A small underwater lamp throws too much of its light sideways. This part gathers it into a forward beam.

- It sits in the lamp body's bore, 18 mm across, in dry air.
- Behind it lies an LED module of 8 W, 17.6 mm across, with a lens dome 9 mm across and 2 mm high at its centre. Datum: the module's flat front. Heat-conducting epoxy will bond this part to that face.
- The glass begins 12.5 mm ahead of the datum and must not be touched, because it moves slightly under pressure.
- It gets warm, and must keep its shine for the life of the lamp.
- 80 a year.

Polished aluminium reflects well, stands the warmth and needs no coating that could peel. At 80 a year I turn it from 6061 bar; a mould would not pay.

The outside is 17.8 mm, an easy fit in the 18 mm bore. The length is 12 mm, which leaves 0.5 mm before the glass. The rear opening is 10 mm and clears the 9 mm dome all round, so the flat back can sit on the module. The epoxy there keeps the 0.5 mm open: left loose, the reflector would slide forward on to the glass.

From there a plain cone opens to 15.8 mm at the front, about 14° to the axis, and turns the sideways light forward. A cone is one straight cut and easy to polish; a parabola would give a tighter beam, which a close work light does not need. The front rim keeps 1 mm of wall, enough to hold while polishing.

The model, in CadQuery:

```python
"""Aux reflector."""

import cadquery as cq

AUX_WINDOW_D = 24
LEDGE = 3
REFLECTOR_L = 12
CHAMFER = 0.3

outside = AUX_WINDOW_D - 2 * LEDGE - 0.2

# The half section of a turned piece, in the XZ plane.
section = [
    (10 / 2, 0),
    (outside / 2 - CHAMFER, 0),
    (outside / 2, CHAMFER),
    (outside / 2, REFLECTOR_L),
    ((outside - 2) / 2, REFLECTOR_L),
]

result = cq.Workplane("XZ").polyline(section).close().revolve(360, (0, 0, 0), (0, 1, 0))
```
